- Right half of the rear wall of an outdoor parcel locker box; it also carries an emergency stop switch. 20 a year.
- Datum: the box's rear face, its centre line, and its bottom edge.
- Box: 1,060 high; right side 455 from the centre line. Floor, roof and a central partition end 2 mm inside the rear face. The left half of the wall meets this part on the centre line.
- Round the corner, the doors begin 21.5 from the rear face and need a 3 mm gap. Sill and roof rail end where that gap begins.
- Hinge brackets are joined to the inner face; a pushed door puts about 0.7 kN on one, over 100 mm.
- The door jamb is joined to the inner face too, 6 to 22 from the box's right side, and to the hinge brackets.
- Switch: 72 wide, centred on the centre line, 707 up. Its 11 mm cable spout is 22 to the right, with M4 threads 28 above and below it. A cable tube, 16 mm outside and 13 mm inside, is joined to the inner face round the spout.

One sheet can be both the wall and the corner post beside the doors. It is laser cut from 2 mm 5052 aluminium, which is light, welds to the rest of the box and takes powder coating. One 90 degree fold makes a stile 18.5 mm wide. It ends 3 mm short of the doors, meets sill and roof rail, and stiffens the long edge.

The panel is 455 mm wide and 1,060 mm high, and laps over the ends of floor, roof and partition, so the seams can be reached from outside. Along the sheet, a hinge bracket's 0.7 kN over 100 mm of 2 mm metal is only 3.5 MPa; the door jamb takes the pull square to it.

The switch straddles the wall's centre seam, but all its holes fall in this half: one of 12 mm for the cable spout and two of 4.5 mm for M4 screws from inside. So the two halves needn't line up for the switch to fit.

CAD program (CadQuery, mm):

```python
"""Rear stop wall, drawn upside down: +z is down, +x out of the rear face and -y to the right.
The origin is on the rear face and the centre line, at mid-height, 530 above the bottom edge."""

import cadquery as cq

SHEET = 2
CLEAR = {3: 3.4, 4: 4.5, 5: 5.5, 6: 6.6, 8: 9, 10: 11, 12: 12.5}
HALF_W = 455
DECK_Z = 500
GROMMET_HOLE = 12
ROOF_Z = 1560
STILE = 18.5
BOX_H, BOX_MID = ROOF_Z - DECK_Z, (ROOF_Z + DECK_Z) / 2
STOP_Z = 1207
STOP_Y = 22
STOP_PITCH = 56

stop_z = BOX_MID - STOP_Z

# Section of the sheet, bent at an inside radius of one thickness.
part = (
    cq.Workplane("XY")
    .moveTo(-STILE, -HALF_W)
    .lineTo(-2 * SHEET, -HALF_W)
    .tangentArcPoint((0, -HALF_W + 2 * SHEET), relative=False)
    .lineTo(0, 0)
    .lineTo(-SHEET, 0)
    .lineTo(-SHEET, -HALF_W + 2 * SHEET)
    .tangentArcPoint((-2 * SHEET, -HALF_W + SHEET), relative=False)
    .lineTo(-STILE, -HALF_W + SHEET)
    .close()
    .extrude(BOX_H / 2, both=True)
)

button = cq.Workplane("YZ", origin=(0, -STOP_Y, stop_z))
result = (
    part.copyWorkplane(button)
    .pushPoints([(0, 0)])
    .hole(GROMMET_HOLE, SHEET)
    .pushPoints([(0, -STOP_PITCH / 2), (0, STOP_PITCH / 2)])
    .hole(CLEAR[4], SHEET)
)
```
